- Leads three motor wires out through a slot in a cast housing, keeps them off its edges and backs a bead of sealant.
- Datum: housing's front face, depths toward the rear; heights from the motor's axis.
- Slot: 7 wide with a rounded end at depth 12.7, widening 1° a side to the open front. The wall runs from about 12.7 inside to a flat at 14.
- A 27.5 mm round steel stack fills the slot's first 1.2.
- Wires: 1.3 round, rising rearward from a board at depth 7.2, 10.5 from the axis, 1.9 apart. Both ends are already fixed or too bulky to thread.
- The housing slides over the guide from the rear.
- A 2 mm hex key must pass along the flat, 16.75 from the axis, to an M2.5 flange screw whose head is 43 ahead of the datum.
- Warm, dry air. 10,000 a year.

The wires cannot be threaded, so each of the three holes has a 0.8 mm slit toward the rear. NBR is soft enough to open there and let a 1.3 mm wire in sideways. It is compression moulded as one piece.

The holes lean 60° from the axis, so that a wire bends by 60° instead of a right angle, at a radius of 3.9 mm, three times its diameter. There is 0.5 mm of rubber between them.

A neck fills the slot up to the flat. Inside, a lip 0.9 mm thick reaches 1 mm past the slot on each side. Outside, a pad 8.4 mm wide covers the slot's edges for 6 mm, ahead of the wires. Between them they trap the guide in the wall, while the open slot still slides over the neck.

The pad stands 1.3 mm high, about 15.3 mm from the axis. The key's nearest corner passes at 15.6, so the pad clears it. The middle wire does not: it comes out in the key's line, so a straight key from the rear cannot reach the screw. The screw is therefore turned with the short arm of an L-key, put in ahead of the wires, and the motor's fitting instructions must call for it. That arm is under 20 mm long and the screw's head lies 43 mm ahead of the housing, so the key stays at least 23 mm ahead of it. It also stays ahead of the brake's two wires, which cross the key's line about 27 mm behind the screw's head.

The part in CadQuery (millimetres):

```python
"""Power lead guide, built in its place in the motor.

z runs rearward along the motor's axis, with the housing's front face at z = 49.6 (REAR_Z); x points out through the slot.
"""

from math import cos, radians, sin, tan
import cadquery as cq

SQUARE = 28
DRAFT = 0.5  # of the flats, degrees
SPIGOT_DEPTH = 1.2
FRONT_L = 38
STACK_L = 14
STACK_Z = FRONT_L - SPIGOT_DEPTH
STACK_END_Z = STACK_Z + STACK_L
BOARD_SEAT_H = 5.2  # from the stack to the board
BOARD_T = 0.8
LEAD_PAD_OUT = 10.5
BOARD_Z = STACK_END_Z + BOARD_SEAT_H
REAR_Z, REAR_L = STACK_END_Z - SPIGOT_DEPTH, 19
REAR_END_Z = REAR_Z + REAR_L
POCKET_D, POCKET_DEPTH, POCKET_DRAFT, POCKET_R = 25.8, 13, 1, 1
POWER_SLOT_W, POWER_SLOT_DEPTH = 7, 12.7  # under the lead guide
GROMMET_Z, GROMMET_L, GROMMET_W, GROMMET_H = 54, 6, 8.4, 1.3
LIP_T, LIP_OVER = 0.9, 1
LEAD_SLANT, LEAD_BEND_R, LEAD_WEB, LEAD_SLIT = 60, 3.9, 0.5, 0.8  # each lead is clipped sideways into its hole, through a slit
PHASE_D = 1.3


def slope(angle):
    return tan(radians(angle))


def lead_slot(width, closed_z, open_z, start=9, reach=7):
    """A cast slot through the +x wall, round at closed_z and widening toward open_z."""
    mouth = width / 2 + (closed_z - open_z) * slope(POCKET_DRAFT)
    return (
        cq.Workplane("YZ")
        .workplane(offset=start)
        .polyline([(-width / 2, closed_z), (width / 2, closed_z), (mouth, open_z - 2), (-mouth, open_z - 2)])
        .close()
        .extrude(reach)
        .edges("|X and >Z")
        .fillet(1.5)
    )


def pocket_radius(depth):
    return POCKET_D / 2 - (depth - SPIGOT_DEPTH) * slope(POCKET_DRAFT)


def lead_way(start_z, out):
    """Where a lead that runs rearward, out from the axis, has turned to the slant of its guide: (out, station)."""
    return out + LEAD_BEND_R * (1 - cos(radians(LEAD_SLANT))), start_z + LEAD_BEND_R * sin(radians(LEAD_SLANT))


POWER_WAY = lead_way(BOARD_Z + BOARD_T, LEAD_PAD_OUT)
SLANT = (sin(radians(LEAD_SLANT)), 0, cos(radians(LEAD_SLANT)))


def lead_passage(way, d, leads):
    """The slanted holes for so many leads side by side, each open toward the rear."""
    plane = cq.Plane(origin=(way[0], 0, way[1]), xDir=(0, 1, 0), normal=SLANT)
    start = cq.Workplane(plane).workplane(offset=-3)
    holes = start.rarray(d + LEAD_WEB, 1, leads, 1).circle(d / 2).extrude(14)
    slits = start.center(0, 1.5).rarray(d + LEAD_WEB, 1, leads, 1).rect(LEAD_SLIT, 3).extrude(14)
    return holes.union(slits)


# The plane of the housing's +x flat, which is SQUARE / 2 out at REAR_Z; its x runs with the stations.
REAR_FLAT = cq.Plane(
    origin=(SQUARE / 2 + REAR_Z * slope(DRAFT), 0, 0),
    xDir=(-slope(DRAFT), 0, 1),
    normal=(1, 0, slope(DRAFT)),
)


def guide_root(width, closed_z, open_z, lip, bore_r, flat):
    """The neck that fills a housing's slot up to its flat, and the lip that hooks behind its wall, over the stations lip."""
    neck = (
        lead_slot(width, closed_z, open_z)
        .cut(cq.Workplane(flat).rect(200, 200).extrude(10))
        .cut(cq.Workplane("XY").box(SQUARE, SQUARE, STACK_END_Z, centered=(False, True, False)))
        .cut(cq.Workplane("XY").circle(bore_r).extrude(REAR_END_Z))
    )
    hook = (
        cq.Workplane("XY")
        .workplane(offset=lip[0])
        .circle(bore_r)
        .circle(bore_r - LIP_T)
        .extrude(lip[1] - lip[0])
        .intersect(cq.Workplane("XY").box(SQUARE, width + 2 * LIP_OVER, REAR_END_Z, centered=(False, True, False)))
    )
    return neck.union(hook)


def grommet_pad(height):
    return (
        cq.Workplane(REAR_FLAT)
        .center(GROMMET_Z, 0)
        .placeSketch(cq.Sketch().rect(GROMMET_L, GROMMET_W).vertices().fillet(0.8))
        .extrude(height)
    )


def power_guide_body():
    lip = (BOARD_Z + BOARD_T + 0.3, REAR_Z + POCKET_DEPTH - POCKET_R)
    root = guide_root(POWER_SLOT_W, REAR_Z + POWER_SLOT_DEPTH, REAR_Z, lip, pocket_radius(POCKET_DEPTH - POCKET_R), REAR_FLAT)
    return root.union(grommet_pad(GROMMET_H))


result = power_guide_body().cut(lead_passage(POWER_WAY, PHASE_D, 3))
```
